- Barrel and closed rear end of a double-acting air cylinder. Datum: rear face; angles from the top, anticlockwise seen from the rear.
- Piston: 50 mm, stops at 28.5 mm; its guide ring reaches 32.4 mm. A 24 mm cushion ring, a nut and the rod's tail run on to 5.5 mm, through a floating seal 24 × 34 × 5.
- Front cover: seats at 102.1 mm; M54 × 1 plug thread 3.2 to 9 mm inside, behind a 50 × 1.5 O-ring on a 51.9 mm groove.
- 1/4 NPT port at 12 mm, −10°. Needle valve at 17 mm, +20°: M8 × 0.75, head 28.3 mm and 2.5 mm seat 19.2 mm from the axis.
- Machine: 30 × 2 mm boss; four 5/16-24 UNF on a 32 mm square; two side pivots at 12 mm, 1/2-20 UNF, 16 mm shoulders 51 mm apart.
- Outside sensors read a magnet on the piston.
- Body within a 65 mm circle; 1.5 MPa proof; 3,000 a year.

The sensors rule out ordinary steel, so this is aluminium. One forged cup saves a joint at the rear, and saves boring 74 mm deep into solid bar. It is turned, milled and honed, then hard anodised so that the seal runs on a hard bore.

The outside is 58 mm. The wall is 4 mm along the barrel and 1.85 mm at the thread relief, where proof pressure gives 1.5 × 54.3 / 3.7 = 22 MPa.

Two 20 degree cones lead in the O-ring and the piston seal. A 50.6 mm groove at the bottom of the bore lets the hone run out, 0.4 mm beyond the guide ring's travel.

The 28 mm cushion cavity stops 4 mm short of the rear face, so the rod's tail clears its floor by 1.5 mm. A 3.3 mm bleed hole links the bore to the needle. It is drilled from the rear face, which avoids a long thin drill, and its mouth is reamed to 4.93 mm for a pressed 5 mm ball.

The model, in CadQuery:

```python
"""Tube cover. Barrel and rear cover in one; z = 0 is the mouth."""

import math
import cadquery as cq

INCH = 25.4
UNF_1_2_D, UNF_1_2_CORE = 12.7, 11.5  # 1/2-20 UNF: pivot seats
UNF_5_16_D, UNF_5_16_CORE = 7.94, 6.9  # 5/16-24 UNF: mounting holes
NPT_1_4_D, NPT_1_4_CORE = 13.1, 11.4  # 1/4 NPT ports, ASME B1.20.1: the tap cuts the 1 in 16 taper, 13.62 at the mouth; drawn plain, at its size 8 mm down
M54_D, M54_CORE = 54, 53  # M54 x 1: cover in tube; the two are milled as a matched pair
M8_D, M8_CORE = 8, 7.2  # M8 x 0.75: retainer in cover
EDGE = 0.5  # edge break and lead-in
FINE_EDGE = 0.3
SEAL_LEAD = 20  # degrees of each cone that a seal enters
BORE = 50
STROKE = 1.5 * INCH
BODY_D, BODY_L = 58, 90 + STROKE
BODY_R = BODY_D / 2
COVER_L, COVER_FLATS = 26, 55
BOSS_D, BOSS_H = 30, 2  # locating boss on the rear face
REAR_WALL = 28.5
TUBE_L = BODY_L - COVER_L
TUBE_BORE = BORE + 0.06  # as honed; 50 H9 and Ra 0.4 at most once hard anodised and polished
TUBE_DEPTH = TUBE_L - REAR_WALL
RUNOUT_D, RUNOUT_L = 50.6, 3  # the hone runs out here, behind the wear ring's travel
RUNOUT = (TUBE_DEPTH - EDGE - RUNOUT_L, TUBE_DEPTH - EDGE)
MOUTH_D, MOUTH_L, MOUTH_LEAD_D = 54.3, 3.4, 55.3  # gasket seat in the tube; its cone opens wider than the thickest gasket
MOUTH_LEAD_L = (MOUTH_LEAD_D - MOUTH_D) / 2 / math.tan(math.radians(SEAL_LEAD))
TUBE_THREAD_END, TUBE_RELIEF_END = 8.1, 9.6
LEAD_L = (M54_CORE - TUBE_BORE) / 2 / math.tan(math.radians(SEAL_LEAD))  # the piston seal's cone opens to the thread's core
PORT_ANGLE, NEEDLE_ANGLE = -10, 20
REAR_PORT, REAR_NEEDLE, REAR_PIVOT = 12, 17, 12  # measured from the end face
NPT_HAND_TIGHT = 5.8
NPT_PROJECTION = 8.5  # of a short taper tap beyond the L1 ring
PORT_THREAD_L = NPT_HAND_TIGHT + NPT_PROJECTION  # to the tap's tip; above its two lead threads, 11.5 is full thread
PORT_DEPTH, PORT_MOUTH_D = 16.5, 14.4  # the tap drill opens into the cavity and is the enlarged throat
PIVOT_D, PIVOT_SINK = 16, 2  # a pivot seat in each flat
PIVOT_THREAD_L, PIVOT_DEPTH = 9.3, 11.5
MOUNT_PITCH, MOUNT_THREAD_L, MOUNT_DEPTH = 32, 16, 18
DRILL_POINT = 140
CAVITY_D, CAVITY_REAR = 28, 4  # cushion cavity and the wall left behind it
CAVITY_R = CAVITY_D / 2
CUSHION_GROOVE_D, CUSHION_GROOVE_W, CUSHION_LAND = 34, 5, 1.5
REAR_CUSHION_GROOVE = (TUBE_DEPTH + CUSHION_LAND, TUBE_DEPTH + CUSHION_LAND + CUSHION_GROOVE_W)
SPOT_D, SPOT_R = 12, 28.3  # spot face under the valve, and its radius on the cover
VALVE_GLAND_D, VALVE_GLAND_L = 8.6, 1.5
VALVE_THREAD_L, VALVE_CORE_L = 6.5, 7.7
CHAMBER_D, VALVE_DEPTH = 5, 9.1  # the needle's chamber is narrow, to keep a wall to the port
SEAT_D, SEAT_END = 2.5, 13.5  # needle seat, through to the cavity
BLEED_D, BLEED_R = 3.3, 21.1  # bleed hole from the rear face, past the needle's chamber, to the bore
BALL_SEAT_D = 4.93
BALL_SEAT_L = 4.5
BALL_DRILL_D, BALL_DRILL_L = 4.8, 5
RING_D = 24


def turned(*points):
    """A turned shape from its (radius, z) outline."""
    return cq.Workplane("XZ").polyline(points).close().revolve(360, (0, 0, 0), (0, 1, 0))


def radial(angle, z, r):
    """A workplane on the cylinder whose z points outward and whose x points to the front."""
    a = math.radians(angle)
    out = cq.Vector(math.cos(a), math.sin(a), 0)
    return cq.Workplane(cq.Plane(out * r + cq.Vector(0, 0, z), (0, 0, -1), out))


def on_bleed(z):
    """A workplane on the line of the bleed hole."""
    a = math.radians(NEEDLE_ANGLE)
    return cq.Workplane("XY", origin=(BLEED_R * math.cos(a), BLEED_R * math.sin(a), z))


def sink(place, d, depth):
    """A flat-bottomed hole at each point of a workplane."""
    return place.circle(d / 2).extrude(-depth)


def point_length(d):
    return d / 2 / math.tan(math.radians(DRILL_POINT / 2))


def cone(place, d, length, depth=0):
    """A cone that is d across at a depth and narrows to a point below it."""
    tip = cq.Solid.makeCone(d / 2, 0, length, cq.Vector(0, 0, -depth), cq.Vector(0, 0, -1))
    return place.eachpoint(lambda loc: tip.moved(loc), True)


def countersink(place, d):
    """A 90 degree lead-in that is d across at the face."""
    return cone(place, d, d / 2)


def groove(z0, z1, d0, d1):
    """A square groove between two heights and two diameters."""
    return turned((d0 / 2, z0), (d1 / 2, z0), (d1 / 2, z1), (d0 / 2, z1))


TUBE_OUTSIDE = [(BODY_R - FINE_EDGE, 0), (BODY_R, FINE_EDGE), (BODY_R, TUBE_L - EDGE), (BODY_R - EDGE, TUBE_L),
                (BOSS_D / 2, TUBE_L), (BOSS_D / 2, TUBE_L + BOSS_H - EDGE), (BOSS_D / 2 - EDGE, TUBE_L + BOSS_H)]
TUBE_INSIDE = [(MOUTH_LEAD_D / 2, 0), (MOUTH_D / 2, MOUTH_LEAD_L), (MOUTH_D / 2, MOUTH_L), (M54_D / 2, MOUTH_L), (M54_D / 2, TUBE_RELIEF_END),
               (M54_CORE / 2, TUBE_RELIEF_END), (TUBE_BORE / 2, TUBE_RELIEF_END + LEAD_L), (TUBE_BORE / 2, TUBE_DEPTH),
               (CAVITY_R + EDGE, TUBE_DEPTH), (CAVITY_R, TUBE_DEPTH + EDGE), (CAVITY_R, TUBE_L - CAVITY_REAR)]


def to_axis(outline):
    """The turned shape between an outline and the axis."""
    return turned((0, outline[0][1]), *outline, (0, outline[-1][1]))


tube = (
    to_axis(TUBE_OUTSIDE)
    .cut(to_axis(TUBE_INSIDE))
    .cut(groove(TUBE_THREAD_END, TUBE_RELIEF_END, BORE, MOUTH_D))
    .cut(groove(*RUNOUT, BORE, RUNOUT_D))
    .cut(groove(*REAR_CUSHION_GROOVE, RING_D, CUSHION_GROOVE_D))
)

# Flats, pivot seats, port, valve seat and mounting holes of the cover
for side in (90, -90):
    flat = radial(side, TUBE_L - COVER_L / 2, COVER_FLATS / 2)
    tube = tube.cut(flat.rect(COVER_L, BODY_D).extrude(BODY_D - COVER_FLATS))
    seat = radial(side, TUBE_L - REAR_PIVOT, COVER_FLATS / 2)
    tube = (
        tube.cut(sink(seat, PIVOT_D, PIVOT_SINK))
        .cut(sink(seat, UNF_1_2_D, PIVOT_THREAD_L))
        .cut(sink(seat, UNF_1_2_CORE, PIVOT_DEPTH))
        .cut(countersink(seat, PIVOT_D + 2 * FINE_EDGE))
    )

port = radial(PORT_ANGLE, TUBE_L - REAR_PORT, BODY_R)
tube = (
    tube.cut(sink(port, NPT_1_4_D, PORT_THREAD_L))
    .cut(sink(port, NPT_1_4_CORE, PORT_DEPTH))
    .cut(countersink(port, PORT_MOUTH_D))
)

valve = radial(NEEDLE_ANGLE, TUBE_L - REAR_NEEDLE, SPOT_R)
tube = (
    tube.cut(valve.circle(SPOT_D / 2).extrude(BODY_R - SPOT_R + 1))
    .cut(sink(valve, VALVE_GLAND_D, VALVE_GLAND_L))
    .cut(sink(valve, M8_D, VALVE_THREAD_L))
    .cut(sink(valve, M8_CORE, VALVE_CORE_L))
    .cut(sink(valve, CHAMBER_D, VALVE_DEPTH))
    .cut(sink(valve, SEAT_D, SPOT_R - SEAT_END))
    .cut(countersink(valve, VALVE_GLAND_D + 2 * FINE_EDGE))
)

mounts = cq.Workplane("XY", origin=(0, 0, TUBE_L)).rarray(MOUNT_PITCH, MOUNT_PITCH, 2, 2)
tube = (
    tube.cut(sink(mounts, UNF_5_16_D, MOUNT_THREAD_L))
    .cut(sink(mounts, UNF_5_16_CORE, MOUNT_DEPTH))
    .cut(cone(mounts, UNF_5_16_CORE, point_length(UNF_5_16_CORE), MOUNT_DEPTH))
    .cut(countersink(mounts, UNF_5_16_D + 2 * FINE_EDGE))
)

bleed = on_bleed(TUBE_L)
tube = (
    tube.cut(sink(bleed, BLEED_D, REAR_WALL))
    .cut(sink(bleed, BALL_DRILL_D, BALL_DRILL_L))
    .cut(sink(bleed, BALL_SEAT_D, BALL_SEAT_L))
    .cut(countersink(bleed, BALL_SEAT_D + 2 * FINE_EDGE))
)

result = tube
```
